A wire stay steadies each side of a survey boat's mast, and its upper fork needs something to hold. The fork has a 5 mm bolt and a gap of 5.4 mm, and reaches 5 mm past the bolt's centre. The wire leans inward from the fork's toggle joint, which is 18 mm down the stay from the bolt's centre and so 12 mm forward of it. From that centre, the underside of a 3 mm aluminium spreader is 14 mm above, and the front face of an upright aluminium web is 14.5 mm aft; the bolt lies across the boat. The pull is 300 N, down and forward, with 101 N of it inward. Salt spray reaches it, and 40 are needed a year.

The piece sits in the corner between spreader and web, so I give it two straight edges and weld both. The pull then goes into two plates at right angles, and neither is peeled. The fillet that joins spreader to web must stop either side of the piece, whose square corner leaves no room for it.

It is 4.76 mm 5052-H32 plate, the alloy family of its neighbours, so it welds to them without trouble. In the 5.4 mm fork it leaves 0.64 mm of play, enough for the coating.

The hole is 5.2 mm, with 7 mm from its centre to the free edges. That leaves 4.4 mm of metal each side, so 300 N gives 300 / (2 x 4.4 x 4.76) = 7 MPa. The inward 101 N acts at the toggle joint and bends the plate: 14.5 + 12 = 26.5 mm from a 21 mm weld it gives 34 MPa, even if that weld holds alone. Beside a weld 5052 yields at about 65 MPa, so it holds. The free corner is rounded to 6.5 mm. The fork's end stays about 9 mm from both plates, so it can swing as the stay is rigged. It is laser cut and tumbled, then powder coated with the welded mast. The hole is plugged for that, since 0.1 mm of coating a side would take all the bolt's room, and the bolt goes in greased.

The model, in CadQuery:

```python
"""Stay lug, about its bolt's centre: x runs aft, y up and z across the boat."""

import cadquery as cq

SHEET = 3.04
PLATE = 4.76
MAST_Y = 500
UPPER_Z = 500
STAY_TOP = (325, 484, 483)
STAY_PIN = 5

back, top = MAST_Y - SHEET / 2 - STAY_TOP[1], UPPER_Z - SHEET - STAY_TOP[2]
result = (
    cq.Workplane("XY")
    .polyline([(-7, -7), (back, -7), (back, top), (-7, top)])
    .close()
    .extrude(PLATE / 2, both=True)
    .edges("|Z")
    .edges("<(1, 1, 0)")
    .fillet(6.5)
    .faces(">Z")
    .workplane(origin=(0, 0, 0))
    .hole(STAY_PIN + 0.2)
)
```
